Part of a holding brake: a ring magnet pulls an armature onto two concentric steel poles, and a coil cancels the pull to release it. You're doing the outer pole. Put z = 0 on its back.

The magnet, 72 outside and 36.2 inside, is glued to the back. The inner pole, 36 across, passes through the middle. The armature, 72 across, lands at z = 15.4. Between the poles must fit a coil on a bobbin, 66.6 across and 10.4 long, and in front of it a friction ring, 66.8 across and 2 thick, flush with the pole faces. The coil's leads leave sideways at z = 7 in a 3.94 sleeve. Screw heads round the brake leave a circle of 73.

The pull is up to 920 N, shared by both poles; the inner one has a face of 431 mm². Dry, up to 90 °C. 3,000 a year.

The pole has to lead flux from the magnet round the coil to the armature, so it is a cup of soft steel. I turn it from 11SMnPb30, which cuts cleanly and magnetises well enough, and grind the face, because any gap there costs pull.

Outside it matches the magnet at 72. The bore of 67 clears bobbin and lining and leaves a 2.5 wall. A lead-in opens the mouth to 68, so the face is π/4 × (72² - 68²) = 440 mm², close to the inner pole's 431. Over both faces 920 N needs about 1.6 T, which the steel still carries.

The base is 3 thick, so bobbin and lining fill the remaining 12.4 exactly. Its hole is 40, leaving 2 mm round the inner pole. Steel to steel would short the magnet there; the narrow gap still gives the coil's flux a way round that avoids the magnet. A 4 mm side hole takes the sleeve.

The model, in CadQuery:

```python
"""Outer pole."""

import cadquery as cq

LEAD = 0.5  # lead-in chamfer
BRAKE_D = 72
BRAKE_FLANGE_T = 4
BRAKE_L = 23
OUTER_POLE_BORE = 67
SHUNT_D = 40
BRAKE_MAGNET_T = 3.5
POLE_BASE_T = 3
BRAKE_LEAD_Z = 7
BRAKE_LEAD_D = 4


def bored(d, mouth, floor, inner):
    """Contour of a seat, from its lead-in to its shoulder."""
    way = 1 if floor > mouth else -1
    return [(d / 2 + LEAD, mouth), (d / 2, mouth + way * LEAD), (d / 2, floor), (inner / 2, floor)]


POLE_GLUE = 0.1  # takes up the magnet's tolerance: the ground poles and the lining are potted face down on a flat plate, and lapped as one
OUTER_POLE_L = BRAKE_L - BRAKE_FLANGE_T - BRAKE_MAGNET_T - POLE_GLUE
OUTER_POLE_INSIDE = [*bored(OUTER_POLE_BORE, OUTER_POLE_L, POLE_BASE_T, SHUNT_D), (SHUNT_D / 2, 0)]

pole = (
    cq.Workplane("XZ")
    .polyline([*OUTER_POLE_INSIDE, (BRAKE_D / 2, 0), (BRAKE_D / 2, OUTER_POLE_L)])
    .close()
    .revolve(360, (0, 0, 0), (0, 1, 0))
)
lead_hole = (
    cq.Workplane("XZ", origin=(0, BRAKE_D / 2, BRAKE_LEAD_Z))
    .circle(BRAKE_LEAD_D / 2)
    .extrude(4, both=True)
)

result = pole.cut(lead_hole)
```
